- Leads a 24 mm torch cable and a bundle of thin leads out of a steel tube into a robot's hollow forearm, without chafing.
- Datum: the back of a lip in the forearm's root; distances run back toward the tube.
- Forearm (aluminium): bore of 62 mm behind the lip. The lip is 3 mm thick with a 60 mm bore, and a wide chamber lies beyond it.
- Behind: a flange's spigot closes the bore at +8. The tube's 50 mm bore ends there too.
- The leads must be able to pass right round the torch cable, so keep at least 47 mm clear.
- The cables bend away as they leave and rub as the joint turns ±180°.
- It goes in from the tube's side. It must not come loose between 0 and 40 °C.
- 200 a year.

Cables rub here for the machine's whole life, so the guide is acetal, turned from rod. Its bore is 48 mm. On the forearm side the mouth opens with a 5 mm radius, where the cables bend. Toward the tube the bore widens to 49.6 mm, which leaves almost no step to the 50 mm bore.

The body is 62.08 mm in diameter, pressed into the 62 mm bore to centre it. That grip can't be trusted: between 20 and 0 °C, acetal shrinks about 0.11 mm more than the aluminium round it.

So the shape holds it. The shoulder can't pass the 60 mm lip, and the body is 7.5 mm long, which leaves 0.5 mm to the spigot behind. A 59.6 mm collar reaches 5 mm forward through the lip and covers its edge. Small tapers on the body ease it in.

The model, in CadQuery:

```python
"""J4 cable guide."""

import math
import cadquery as cq

ACETAL_TIGHT = 0.08
SPIGOT = 3
BORE = 48  # the wrist's leads can pass right round the torch cable
ROOT_X = 250
ROOT_T = 14
ROOT_PILOT, ROOT_LIP, ROOT_LIP_X = 62, 60, ROOT_X + ROOT_T - 3  # the cable guide is shut in between the lip and the J4 flange


def cable_guide(bore, mouth, d, collar, shank, flare=(1.6, 3)):
    """An acetal cable guide: its bore opens with the radius mouth in a collar of diameter d.

    The collar stands behind z = 0; shank is the corners (diameter, z) of the outside from there on. The bore widens toward the far end by flare."""
    end = shank[-1][1]
    outside = [(d - 1, -collar), (d, 0.5 - collar), (d, 0), *shank, (bore + flare[0], end), (bore, end - flare[1])]
    mid = mouth * (1 - math.sqrt(0.5))
    return (
        cq.Workplane("XZ")
        .moveTo(bore / 2, mouth - collar)
        .threePointArc((bore / 2 + mid, mid - collar), (bore / 2 + mouth, -collar))
        .polyline([(diameter / 2, z) for diameter, z in outside], includeCurrent=True)
        .close()
        .revolve(360, (0, 0, 0), (0, 1, 0))
    )


fit, end = ROOT_PILOT + ACETAL_TIGHT, ROOT_LIP_X - ROOT_X - SPIGOT - 0.5

# goes into the forearm's root from behind
result = cable_guide(
    bore=BORE,
    mouth=5,
    d=ROOT_LIP - 0.4,
    collar=5,
    shank=[(fit - 0.6, 0), (fit, 0.6), (fit, end - 0.5), (fit - 1, end)],
)
```
